Behind the column of a telemedicine cart runs a wiring space that needs closing. The part also carries the sockets and vents the base cover, whose top is about 300 mm above the floor here.

Heights are from the floor, x from the column's middle, y back from the lift axis. The column's rear face is at y = 67. Two ribs, 90 mm over their outsides, reach y = 81 and have M4 threads at y = 74, heights 400, 780 and 890. A roof sits at 1,076, out to y = 127.

To be carried on the back:
- mains inlet, opening 28 × 48 at 395, screws at x = ±20, 28 deep
- switch, 19.2 × 13 at 470
- socket hub, 64 × 118 at 860, screws at ±26, ±66 from its middle, 26 deep
- a bin with 2 kg, screws at x = ±20, height 722

A handset lead enters on the left through a 20 mm grommet at y = 100, height 830. Protective earth is required. 250 a year.

The ribs ask for a channel, so I cut 2 mm aluminium flat by laser, with every opening in it, and fold it twice. No tool is needed at this volume.

The sides pass outside the ribs, 90 mm apart inside, and are screwed to them from left and right. The back's outer face lies at y = 122. That leaves 53 mm to the column, enough for the inlet's 28 mm and its leads.

It runs from 280 to 1,074 mm. The foot ends inside the base cover, so warm air rises into the channel and leaves through four slots of 50 × 3 mm above the switch. The top stops 2 mm under the roof.

Holes for self-clinching nuts take the screws of inlet, hub and bin, since 2 mm of aluminium is too thin for good threads. A 5 mm hole at 330 mm is for an earth stud, and the paint is masked there.

CAD program (FreeCAD, mm):

```python
"""Duct. It carries the inlet, the main switch and the ports, and vents the base cover.

The origin lies on the back's outer face at the foot: y = 0 is the brief's y = 122, and z = 0 is 280 above the floor.
"""

import FreeCAD as App
import Part
from FreeCAD import Vector

CLEAR = {3: 3.4, 4: 4.5, 5: 5.5, 6: 6.6, 8: 9, 12: 13}
SIDES = (1, -1)


def corners(x, y, centre=(0, 0)):
    return [(centre[0] + i * x, centre[1] + j * y) for i in SIDES for j in SIDES]


COLUMN_W = 100
COLUMN_Y = (-53, 67)
RIB_X = 45
RIB_H = 14
DUCT_T, DUCT_REAR, DUCT_Z = 2, 122, (280, 1074)
DUCT_SCREW_Y, DUCT_SCREW_Z = COLUMN_Y[1] + RIB_H / 2, (400, 780, 890)
INLET_Z, INLET_CUT, INLET_SCREWS = 395, (28, 48), 40  # IEC 60320 C14 module
SWITCH_Z, SWITCH_CUT = 470, (19.2, 13)
DUCT_STUD, DUCT_STUD_SIZE = (-11, 330), (5, 12)  # earth stud: x, z; thread, length
HUB_Z, HUB_CUT, HUB_SCREWS = 860, (64, 118), (26, 66)  # the hub comes out backward with its plugs on, and a hand reaches the leads
BIN_TOP = 710
BIN_TAB = (70, 24)
BIN_SCREW_X = 20


def pad(size, radius, at=(0, 0)):
    """A block with rounded corners, through the duct's back."""
    corner = Vector(at[0] - size[0] / 2, -2 * DUCT_T, at[1] - size[1] / 2)
    block = Part.makeBox(size[0], 3 * DUCT_T, size[1], corner)
    return block.makeFillet(radius, [e for e in block.Edges if e.BoundBox.YLength > DUCT_T])


def slot(length, width, at=(0, 0)):
    """A slot along x with round ends, through the duct's back."""
    x, z = at
    r = width / 2
    a = length / 2 - r
    p1, p2 = Vector(x - a, DUCT_T, z - r), Vector(x + a, DUCT_T, z - r)
    p3, p4 = Vector(x + a, DUCT_T, z + r), Vector(x - a, DUCT_T, z + r)
    outline = Part.Wire([
        Part.LineSegment(p1, p2).toShape(),
        Part.Arc(p2, Vector(x + a + r, DUCT_T, z), p3).toShape(),
        Part.LineSegment(p3, p4).toShape(),
        Part.Arc(p4, Vector(x - a - r, DUCT_T, z), p1).toShape(),
    ])
    return Part.Face(outline).extrude(Vector(0, -3 * DUCT_T, 0))


DUCT_SCREWS = [(DUCT_SCREW_Y, z) for z in DUCT_SCREW_Z]
DUCT_L, DUCT_DEPTH = DUCT_Z[1] - DUCT_Z[0], DUCT_REAR - COLUMN_Y[1] - 0.5
INLET_NUTS = [(s * INLET_SCREWS / 2, INLET_Z) for s in SIDES]
BIN_NUTS = [(s * BIN_SCREW_X, BIN_TOP + BIN_TAB[1] / 2) for s in SIDES]
HUB_NUTS = corners(*HUB_SCREWS, (0, HUB_Z))
CLINCH_HOLE = {3: 4.2, 4: 5.4, 6: 8.75}
JACK_AT, JACK_HOLE = (100, 830), 20  # y, z of the grommet for the handset's lead; the hole passes a USB-A plug of 16 x 8


def channel(half_width, back, radius):
    """A block from the duct's open front to its back, with the two upright back edges rounded."""
    block = Part.makeBox(2 * half_width, DUCT_DEPTH + back, DUCT_L, Vector(-half_width, -DUCT_DEPTH, 0))
    edges = [e for e in block.Edges if e.BoundBox.ZLength > DUCT_L / 2 and abs(e.CenterOfMass.y - back) < 0.001]
    return block.makeFillet(radius, edges)


def duct_back():
    """What is cut out of the duct's back, in x and height above the floor."""
    cuts = []
    for size, z, radius in ((INLET_CUT, INLET_Z, 2), (SWITCH_CUT, SWITCH_Z, 0.5), (HUB_CUT, HUB_Z, 4)):
        cuts.append(pad(size, radius, (0, z)))
    for points, d in ((INLET_NUTS + HUB_NUTS, CLINCH_HOLE[3]), (BIN_NUTS, CLINCH_HOLE[4]), ([DUCT_STUD], DUCT_STUD_SIZE[0])):
        for x, z in points:
            cuts.append(Part.makeCylinder(d / 2, 3 * DUCT_T, Vector(x, DUCT_T, z), Vector(0, -1, 0)))
    for i in range(4):
        cuts.append(slot(50, 3, (0, 515 + (i - 1.5) * 8)))
    return cuts


# inner radii are one thickness
duct = channel(RIB_X + DUCT_T, 0, 2 * DUCT_T).cut(channel(RIB_X, -DUCT_T, DUCT_T))

cuts = [c.translated(Vector(0, 0, -DUCT_Z[0])) for c in duct_back()]
for y, z in DUCT_SCREWS:
    start = Vector(-COLUMN_W / 2, y - DUCT_REAR, z - DUCT_Z[0])
    cuts.append(Part.makeCylinder(CLEAR[4] / 2, COLUMN_W, start, Vector(1, 0, 0)))
start = Vector(-COLUMN_W / 2, JACK_AT[0] - DUCT_REAR, JACK_AT[1] - DUCT_Z[0])
cuts.append(Part.makeCylinder(JACK_HOLE / 2, COLUMN_W / 2, start, Vector(1, 0, 0)))

result = duct.cut(cuts)
Part.show(result)
```
